Three joints of our robot arm use the same hollow motor shaft, 60 a year. It drives a reducer's input hub. z = 0 is that hub's end face, and z runs away from the reducer.

- Hub: 64 mm across, 7.6 mm of it exposed, toward −z. Drive it without play.
- Magnet ring, bore 70: z = 3 to 33, bonded.
- Ball bearing 60 × 78 × 10: z = 41 to 51.
- Brake disc, bore 60.06 with a flat 29.05 from the axis and 14 wide: z = 55 to 60, bonded.
- Encoder ring, bore 60.06: z = 73 to 77, bonded.
- Inside, a bearing 40 × 52 × 7 at z = 32 to 39 supports a 40 mm cable tube, which runs the shaft's whole length and turns far slower.

The brake holds 8 N m, more than the motor gives. Speed is about 530 rpm, in a sealed housing.

Every seat must run true to the others, so this is one turned piece, 83.5 mm long. If the brake disc's bond lets go, the edge of its flat presses with about 8 / 0.007 = 1.1 kN under the brake's 8 N m and reverses, which would hammer aluminium. 303 stainless stands it, cuts freely and doesn't rust.

At the reducer's end a cup with a 4 mm wall slips 6.5 mm over the hub, and two opposite M4 set screws grip it. The outside then steps down toward the tail, so everything slides on from there: 69.97 for the magnet ring against a 1 mm shoulder, then 60.01, a light press, for the bearing.

A flat 1 mm deep runs from the tail to the brake. The inner bearing sits in a 51.99 mm bore against a step. Beyond it the bore is 46.5, which leaves 3.25 mm round the cable tube.

The model, in CadQuery:

```python
"""Rotor shaft 40. Here z runs toward the reducer: the hub's end face lies at z = -48 and the shaft's tail at z = -125."""

import cadquery as cq

bore, in_d, in_end = 46, 64, 48
stack, rotor, coil, journal = 30, 70, 6.5, 60
bearing, brake, tube_bearing = (78, 10), (110, 18), (52, 7)
THIN_GRIP = 0.01

stack_top = -in_end - 3
stack_end = stack_top - stack
wall = stack_end - coil - 1.5
tube_seat = wall + 2
tail = wall - bearing[1] - 3
brake_end = tail - brake[1]

cup, r, end = in_d / 2 + 4, (journal + THIN_GRIP) / 2, brake_end - 5
seat, mouth = (tube_bearing[0] - THIN_GRIP) / 2, tube_seat + tube_bearing[1] + 1

shaft = (
    cq.Workplane("XZ")
    .polyline([
        (in_d / 2 + 0.02, 6.5 - in_end),
        (cup, 6.5 - in_end),
        (cup, stack_top),
        (rotor / 2 - 0.015, stack_top),
        (rotor / 2 - 0.015, wall + 1.5),
        (rotor / 2 - 0.515, wall + 1),
        (r + 1.5, wall + 1),
        (r + 1.5, wall),
        (r, wall),
        (r, end),
        (bore / 2 + 0.25, end),
        (bore / 2 + 0.25, tube_seat),
        (seat, tube_seat),
        (seat, mouth),
        (seat + 0.3, mouth + 1),
        (seat + 0.3, -in_end),
        (in_d / 2 + 0.02, -in_end),
    ])
    .close()
    .revolve(360, (0, 0), (0, 1))
    .faces(">Z").edges().chamfer(0.3)
    .faces("<Z").edges().chamfer(0.5)
)

# The flat that turns the brake disc.
shaft_flat = (
    cq.Workplane("XY", origin=(journal / 2 + 4, 0, end))
    .rect(10, journal)
    .extrude(tail - end)
)

set_screw_seats = (
    cq.Workplane("XZ", origin=(0, 0, 3 - in_end))
    .circle(4 / 2)
    .extrude(cup, both=True)
)

result = shaft.cut(shaft_flat).cut(set_screw_seats)
```
